On a welding pallet a pneumatic swing unit folds a clamping frame over a car's sill. It needs an upright to bolt to, set outboard of the main post. Heights are measured down from the upright's top, which a welded cap closes.

- A horizontal arm, 50.8 mm square, meets the inboard face 40 mm down. A sloping brace of the same tube meets it 172 mm down.
- The swing unit's plate lies on a face at right angles to that one. Its pattern is centred 80 mm down: four M8 screws, 36 mm across by 80 mm high, and two 10 mm dowels on the centre line, 80 mm apart.

The unit weighs about 60 kg, centred 155 mm outboard. It clamps with up to 1,000 N·m, which at worst all comes back through the body into this upright. Below, there is free room to 600 mm. Forty a year, in a shop full of spatter.

Weight and clamping together put 60 × 9.81 × 0.155 + 1,000, or about 1,090 N·m, on the bolt pattern. Over dowels 80 mm apart that is 13.6 kN each, or 173 MPa of shear in a 10 mm pin if the screws' friction takes nothing. The wall must hold pins and threads, which decides the section: S355 tube 76.2 mm square with a 9.53 mm wall.

The tube is wide enough for the 36 mm screw spacing with flat face left on both sides. Only the one wall is drilled: four M8 threads and two dowel holes reamed to 10.03 mm, so the unit can be taken off and put back in place. The threads are tapped and the dowel holes reamed after welding, which would otherwise distort them. The pins have only about 0.02 mm of play, so these holes and those in the unit's plate are reamed through one jig.

The leg is sawn to 530 mm. Its lower end stays open, so it needs no vent hole.

The model, in CadQuery:

```python
"""Long leg."""

import cadquery as cq

POST_TUBE = (76.2, 76.2, 9.53, 11)
DOWEL_FREE = 10.03
LEG_TOP = 1440
LEG_L = (255, 530)
SWING = (815, 1510)
SWING_DROP, SWING_SCREWS = 150, (36, 80)  # a dowel stands between each pair of screws


def tube(section, length):
    """A hollow bar, down from the XY plane."""
    width, height, wall, radius = section
    outside = cq.Workplane("XY").rect(width, height).extrude(-length).edges("|Z").fillet(radius)
    inside = (
        cq.Workplane("XY")
        .rect(width - 2 * wall, height - 2 * wall)
        .extrude(-length)
        .edges("|Z")
        .fillet(radius - wall)
    )
    return outside.cut(inside)


length = LEG_L[1]

swing_foot = cq.Workplane("YZ", origin=(POST_TUBE[0] / 2, 0, SWING[1] - SWING_DROP - LEG_TOP))

bar = (
    tube(POST_TUBE, length)
    .copyWorkplane(swing_foot)
    .rarray(*SWING_SCREWS, 2, 2)
    .hole(8, POST_TUBE[2])
    .copyWorkplane(swing_foot)
    .rarray(*SWING_SCREWS, 1, 2)
    .hole(DOWEL_FREE, POST_TUBE[2])
)

result = bar
```
